A couch's lifting column rises through a hole in the treatment room's floor. This sleeve is what people see of it, and what keeps dirt out of the pit. In mm, from the column's axis and the floor's surface, with the lift down:

- It rides up by 600 with the column, and must still close the hole at the top.
- The hole is Ø451. A rubber wiper at floor level rubs on the sleeve.
- Inside it: a machined flange, Ø440, from −202 to −164; eight posts with M5 threads ending on Ø440 at −640, from 22.5° in steps of 45°; a gear drive of Ø420 up to −46, which is fitted first.
- The arm turns above, from +20 up.
- It is wiped with disinfectant daily.

It carries no load. Four a year.

The sleeve has to go on after the Ø420 drive, slide through a wiper and stand disinfectant. Polished 304 sheet does this without a coating that the wiper could wear off.

I roll it from 1.5 mm sheet and leave the seam open. It can then spring over the flange, where it is taped, and over the ring of posts, so no close tolerance on its diameter is needed. The inside is Ø440.2, which passes the drive with 10 all round. The outside is Ø443.2, which leaves 4 to the edge of the floor's hole.

Left unfilled, the seam would let disinfectant run through to the column and the pit, and no sealant gets in between ends that touch. So the sheet is 2 shorter than the full circle. Once the sleeve is screwed on, that gap is filled flush with neutral silicone over its whole length, pressed in until it grips behind both edges.

Length follows from the travel. The top stands 12 above the floor, 8 under the turning arm. The lower end lies at −650, so with the lift fully up it is still 50 below the floor. Eight 5.5 holes, 10 from that end, take the M5 screws.

The part in CadQuery (millimetres):

```python
"""Column jacket. z = 0 is its lower end, 650 below the room's floor with the lift down; its open seam is on +x."""

import math
import cadquery as cq

FLOOR = 1560  # the room's floor above the bottom of the pit
GLUE = 0.1
CLEAR = {3: 3.4, 4: 4.5, 5: 5.5, 6: 6.6, 8: 9, 10: 11, 12: 13.5, 14: 15.5, 16: 17.5}
COLUMN_R = 210
FLANGE_R = COLUMN_R + 10
JACKET_T, JACKET_Z, JACKET_SCREW_Z = 1.5, (910, FLOOR + 12), 920  # its seam is open: it springs over the flange's milled rim, where it is taped, and a ring of posts
JACKET_R = FLANGE_R + GLUE + JACKET_T  # it passes the shoulder's drive with 10 to spare
JACKET_GAP = 2  # the open seam's width, filled flush with neutral silicone once the jacket is screwed on


def shell_of(r, t, height, arc=360.0):
    """Rolled sheet about z, from +x on; a closed shell has its seam there."""
    return (
        cq.Workplane("XZ")
        .polyline([(r - t, 0), (r, 0), (r, height), (r - t, height)])
        .close()
        .revolve(arc, (0, 0, 0), (0, 1, 0))
    )


JACKET_ANGLES = [22.5 + 45 * k for k in range(8)]

jacket = shell_of(JACKET_R, JACKET_T, JACKET_Z[1] - JACKET_Z[0], 360 - math.degrees(JACKET_GAP / JACKET_R))

screw_hole = (
    cq.Workplane("YZ", origin=(JACKET_R - JACKET_T - 1, 0, JACKET_SCREW_Z - JACKET_Z[0]))
    .circle(CLEAR[5] / 2)
    .extrude(JACKET_T + 1.5)
)
for a in JACKET_ANGLES:
    jacket = jacket.cut(screw_hole.rotate((0, 0, 0), (0, 0, 1), a))

result = jacket
```
